- Closes the bottom outlet of a crop sprayer's tank and carries the suction fitting; it comes off to clean the strainer.
- Datum: the cap's inner face, where a 3 mm rubber gasket lies that seals at 2.6 mm.
- Tank neck: 40 mm outside, with two turns of a ridge 2 mm high at 4 mm pitch.
- Fitting: an M12 bulkhead stud, 16 mm long, through the middle. Outside, its 19 mm hexagon seals with an O-ring in a 17.2 mm groove; inside sits a nut 5 mm thick.
- Pressure 0.025 bar; tightened by hand.
- Constant contact with crop chemicals.
- 3,000 a year; the maker has no moulds with unscrewing cores.

Pressure is no concern: 0.025 bar on a 40 mm neck is about 3 N. Chemicals and sealing faces decide. PP resists the liquid and moulds cleanly.

Without unscrewing cores the cap is moulded with a plain 41 mm bore, and the thread groove is cut on a lathe. The skirt is 16 mm deep and keeps at least 2 mm of wall behind the groove. A relief turned under the crown gives the thread its run-out and also keeps the gasket in the cap when it is taken off.

The crown is 3 mm thick, and a boss thickens it to 9 mm in the middle. That leaves 7 mm of the stud inside for the 5 mm nut. The boss ends in a flat face 20 mm wide, which covers the O-ring's groove. Twelve ribs give grip. The gate sits on one of them, away from both sealing faces.

CAD program (CadQuery, mm):

```python
"""Outlet cap."""

import math
import cadquery as cq

DRAFT = 1
LEAD_IN = 0.6
NECK_PITCH = 4
CAP_T = 3
OUTLET_D = 40
RIDGE = 2  # the caps' threads are cut instead of moulded on unscrewing cores
RIDGE_PLAY = 0.5
RIDGE_FLANK = 20
RIDGE_TOP = -6.5
GROOVE_FLOOR = 1.1
GROOVE_TOP = RIDGE_TOP + 0.36  # the gasket holds the cap's flank against the neck's
CAP_RELIEF = (6, 0.4)  # width, and distance from the crown
OUTLET_CAP_DEPTH = 16
OUTLET_BOSS = 9
SUCTION_D = 12
PORT_FACE = 20


def tan(degrees):
    return math.tan(math.radians(degrees))


# z = 0 is the inside of the crown, and the skirt hangs below.
r = OUTLET_D / 2 + RIDGE_PLAY
depth = OUTLET_CAP_DEPTH
hole_r = (SUCTION_D + 0.3) / 2
hole_mouth_r = hole_r + OUTLET_BOSS / 2 * tan(0.6)

# Crown, skirt and boss, with a hole from two tapered pins that meet in the middle
cap = (
    cq.Workplane("XZ")
    .polyline([
        (hole_mouth_r, 0),
        (r, 0),
        (r, LEAD_IN - depth),
        (r + LEAD_IN, -depth),
        (r + 4.6, -depth),
        (r + 4.2, CAP_T - 1.5),
        (r + 2.7, CAP_T),
        (PORT_FACE / 2 + (OUTLET_BOSS - CAP_T) * tan(3), CAP_T),
        (PORT_FACE / 2, OUTLET_BOSS),
        (hole_mouth_r, OUTLET_BOSS),
        (hole_r, OUTLET_BOSS / 2),
    ])
    .close()
    .revolve(360, (0, 0, 0), (0, 1, 0))
    .rotate((0, 0, 0), (0, 0, 1), 180)
)

# Grip ribs, which widen toward the skirt's rim
grow = depth * tan(DRAFT)
ribs = (
    cq.Workplane("XY", origin=(0, 0, -depth))
    .polarArray(r + 4.3, 0, 360, 12)
    .rect(3 + 2 * grow, 2.4 + 2 * grow)
    .extrude(depth, taper=DRAFT)
)
cap = cap.union(ribs)

# Thread groove, one turn at a time
floor = r + RIDGE
groove_depth = RIDGE + 0.4
foot = GROOVE_FLOOR / 2 + groove_depth * tan(RIDGE_FLANK)
turn = (
    cq.Workplane("XZ")
    .polyline([
        (floor - groove_depth, -foot),
        (floor, -GROOVE_FLOOR / 2),
        (floor, GROOVE_FLOOR / 2),
        (floor - groove_depth, foot),
    ])
    .close()
    .sweep(cq.Workplane(obj=cq.Wire.makeHelix(NECK_PITCH, NECK_PITCH, floor)), isFrenet=True)
)
for k in range(4):
    cap = cap.cut(turn.translate((0, 0, GROOVE_TOP - k * NECK_PITCH)))

# Relief between the thread and the crown
relief = (
    cq.Workplane("XY", origin=(0, 0, -sum(CAP_RELIEF)))
    .circle(floor + 0.1)
    .extrude(CAP_RELIEF[0])
    .rotate((0, 0, 0), (0, 0, 1), 90)
)
result = cap.cut(relief)
```
